We need 300 sleeves a year to house the two bronze bushes of an upright Ø30 crank shaft, which a person turns through a quarter turn to earth a power line. Each bush is 34 mm outside and 16 mm long, with a flange Ø42 x 2 that rests on the sleeve's end; from the crank's underside, the sleeve begins 2 mm down and is carried by the 6 mm thick back of a steel channel, 3 to 9 mm down, between flanges 88 mm apart. A rod loads the crank sideways with up to 880 N, 21 mm above its underside, and the grease inside must last between yearly services outdoors.

The rod pulls above both bushes, so the sleeve's length sets what they carry. With 50 mm, the bushes' middles are 34 mm apart and the upper one takes 880 × 65/34 = 1,680 N. On 30 x 16 mm that is 3.5 N/mm², which is easy for bronze.

The same length leaves 18 mm between the bushes, and this room is packed with grease.

One 34 mm bore runs right through. The weld to the channel runs round the upper bush's seat and draws it in, so the bore is turned 0.3 mm small and reamed right through to 34 H7 after welding. Both bushes are then pressed into it and line up. The outside is Ø44, so after a 0.5 mm chamfer the end faces still reach beyond the Ø42 flange, and the 5 mm wall can be welded to the channel.

It is turned from mild steel tube, which welds readily to the channel. The two are galvanised together with the bore masked, as zinc would spoil the press fit.

CAD program (FreeCAD, mm):

```python
"""Bearing sleeve. z = 0 is its lower end, 52 mm under the crank's underside."""

import FreeCAD as App
import Part
from FreeCAD import Vector

FINE_EDGE = 0.5
SLEEVE_D = 44
SLEEVE_BORE = 34  # as reamed after welding; turned to 33.7
SLEEVE_L = 50


def ends_of(shape):
    """The edges of the two end faces."""
    return [e for e in shape.Edges if isinstance(e.Curve, Part.Circle)]


d = SLEEVE_D
bore = SLEEVE_BORE
length = SLEEVE_L
edge = FINE_EDGE

p = Part.makeCylinder(d / 2, length)
if bore:
    p = p.cut(Part.makeCylinder(bore / 2, length + 2, Vector(0, 0, -1)))
if edge:
    p = p.makeChamfer(edge, ends_of(p))

result = p
Part.show(result)
```
